- The rack links two opposed pneumatic pistons and turns a pinion. Datum: piston axis, mid-stroke.
- Pinion: axis 21 mm above, module 1.25, 11 teeth of a 32-tooth circle, the middle one straight down at mid-stroke, 20 degrees, profile shift -0.3, 20 mm wide; 50 degrees either way.
- Pistons: inner faces 47.5 mm either side of the middle, sockets 12.6 x 4.2 mm, each held by an M6 screw that reaches 10 mm in.
- Push: 1,963 N from either end.
- Below: a plastic shoe carries the back 12.5 mm under the axis and guides the sides in a 20.2 mm slot.
- The housing's passage is 22 mm wide and reaches 12.5 above the axis.
- A 3 mm setting pin crosses at mid-stroke, 5.5 below the axis.
- 500 a year, greased.

With the pinion 21 mm up, the teeth have to lie almost on the piston axis, where the piston screws also need metal. So a 20 mm square bar keeps its full height at both ends, and only the middle 70 mm is cut down to the tooth tips, 2.6 mm above the axis. That leaves over 13 mm beside the last gap for the tooth cutter.

Eleven gaps cover the swing and the overlap in mesh. Below them 12.3 mm of bar remains, crossed in the middle by a 3.3 mm hole for the setting pin.

Each end has a 12 mm pilot, 4 long, tapped M6. It is smaller than its socket, so the piston can find the centre of its own bore.

C45 comes as bright bar and hardens by induction at the teeth. The back slides on the shoe and sets the mesh, so it is ground last, which takes off 0.2 mm. Chamfers lead back and sides into the shoe.

CAD program (build123d, mm):

```python
"""Rack. Its origin lies on the piston axis, in the middle gap, just above the gap's floor."""

from math import pi, radians, tan
from build123d import *

M4 = (4, 0.7, 3.3)
M6 = (6, 1, 5)
DRILL_POINT = 140
EDGE = 0.3  # broken edges and the mouths of holes
BLOCK_LENGTH = 54
BLOCK_END = BLOCK_LENGTH / 2
SHAFT_OFFSET = 21
BLOCK_SPIGOT = 2.5
EAR_PITCH = 53
TIMING_D, TIMING_HEIGHT = M4[2], SHAFT_OFFSET - EAR_PITCH / 2  # a setting pin through this hole holds the rack at mid-stroke
BARREL_LENGTH = 61.5
CAP_AT = BLOCK_END + BARREL_LENGTH
CAP_SPIGOT = 5
MODULE = 1.25
TEETH = 32
SHIFT = -0.3
PRESSURE_ANGLE = 20
BACKLASH = 0.05
PITCH_R, TOOTH_PITCH = MODULE * TEETH / 2, pi * MODULE
SECTOR_TEETH = 11  # all that mesh over the swing and both trims; the others are cut down to the hub
PISTON_WIDTH = 18
PILOT_D, PILOT_LENGTH, PILOT_RADIUS = 12, 4, 0.8
RACK_SIZE, RACK_RADIUS, RACK_BACK, RACK_GAPS = 20, 1, -12.5, SECTOR_TEETH
RACK_CHAMFER = 0.8  # leads its back and sides into the shoe
RACK_GROUND = 0.2  # off the back, after hardening
RACK_TOP = RACK_BACK - RACK_GROUND + RACK_SIZE
RACK_END = (BLOCK_END + BLOCK_SPIGOT + CAP_AT - CAP_SPIGOT - PISTON_WIDTH) / 2
RACK_LINE = SHAFT_OFFSET - PITCH_R - SHIFT * MODULE
SADDLE_LENGTH, SADDLE_RADIUS = 70, 2.3  # the middle is cut down to the teeth, with 13 mm of room for the cutter at each end of them
RACK_THREAD, RACK_DRILL = 12, 15


def half_section(points):
    """The half section of a round piece from (radius, height) corners, to be revolved about Z."""
    with BuildSketch(Plane.XZ) as section:
        with BuildLine():
            Polyline(*points, close=True)
        make_face()
    return section.sketch


def drilling(*steps, mouth=EDGE):
    """What a hole takes away below z = 0: (diameter, depth) steps, a chamfered mouth and the last drill's point."""
    points, top = [(0, 0), (steps[0][0] / 2 + mouth, 0)], mouth
    for d, depth in steps:
        points += [(d / 2, -top)] * bool(top) + [(d / 2, -depth)]
        top = depth
    points.append((0, -top - steps[-1][0] / 2 / tan(radians(DRILL_POINT / 2))))
    with BuildPart() as hole:
        revolve(half_section(points), Axis.Z)
    return hole.part


def tapping(thread, depth, drilled, mouth=EDGE):
    return drilling((thread[0], depth), (thread[2], drilled), mouth=mouth)


def facing(origin, normal):
    return Plane(origin, z_dir=normal).location


slope, tips = tan(radians(PRESSURE_ANGLE)), RACK_LINE + MODULE
gap = TOOTH_PITCH / 2 + BACKLASH
with BuildPart() as rack:
    with BuildSketch(Plane.YZ):
        with Locations((0, RACK_TOP - RACK_SIZE / 2)):
            RectangleRounded(RACK_SIZE, RACK_SIZE, RACK_RADIUS)
    extrude(amount=RACK_END, both=True)
    split(bisect_by=Plane.XY.offset(RACK_BACK), keep=Keep.TOP)
    # lead-ins on back and sides
    for plane, width, middle in ((Plane.XY, RACK_SIZE, 0), (Plane.XZ, 2 * RACK_SIZE, RACK_BACK + RACK_SIZE)):
        with BuildSketch(plane) as lead:
            with Locations((0, middle)):
                Rectangle(2 * RACK_END, width)
            chamfer(lead.vertices(), RACK_CHAMFER)
        extrude(amount=RACK_SIZE, both=True, mode=Mode.INTERSECT)
    # pilots for the pistons
    with BuildSketch(Plane.YZ):
        Circle(PILOT_D / 2)
    extrude(amount=RACK_END + PILOT_LENGTH, both=True)
    rims = rack.edges().group_by(Axis.X)
    chamfer(rims[0] + rims[-1], EDGE)
    fillet([edge for edge in rack.edges().filter_by(GeomType.CIRCLE) if abs(edge.radius - PILOT_D / 2) < EDGE / 2 and abs(edge.center().X) < RACK_END + EDGE], PILOT_RADIUS)
    # saddle and teeth
    with BuildSketch(Plane.XZ):
        with Locations((0, tips)):
            RectangleRounded(SADDLE_LENGTH, RACK_SIZE, SADDLE_RADIUS, align=(Align.CENTER, Align.MIN))
            with GridLocations(TOOTH_PITCH, 0, RACK_GAPS, 1):
                Trapezoid(gap + 2 * MODULE * slope, 2.25 * MODULE, 90 - PRESSURE_ANGLE, rotation=180, align=(Align.CENTER, Align.MIN))
    extrude(amount=RACK_SIZE, both=True, mode=Mode.SUBTRACT)
    with Locations(*[facing((end * (RACK_END + PILOT_LENGTH), 0, 0), (end, 0, 0)) for end in (-1, 1)]):
        add(tapping(M6, RACK_THREAD, RACK_DRILL), mode=Mode.SUBTRACT)
    # for the setting pin
    with Locations(facing((0, RACK_SIZE / 2, TIMING_HEIGHT), (0, 1, 0))):
        add(drilling((TIMING_D, RACK_SIZE + 1)), mode=Mode.SUBTRACT)

result = rack.part
```
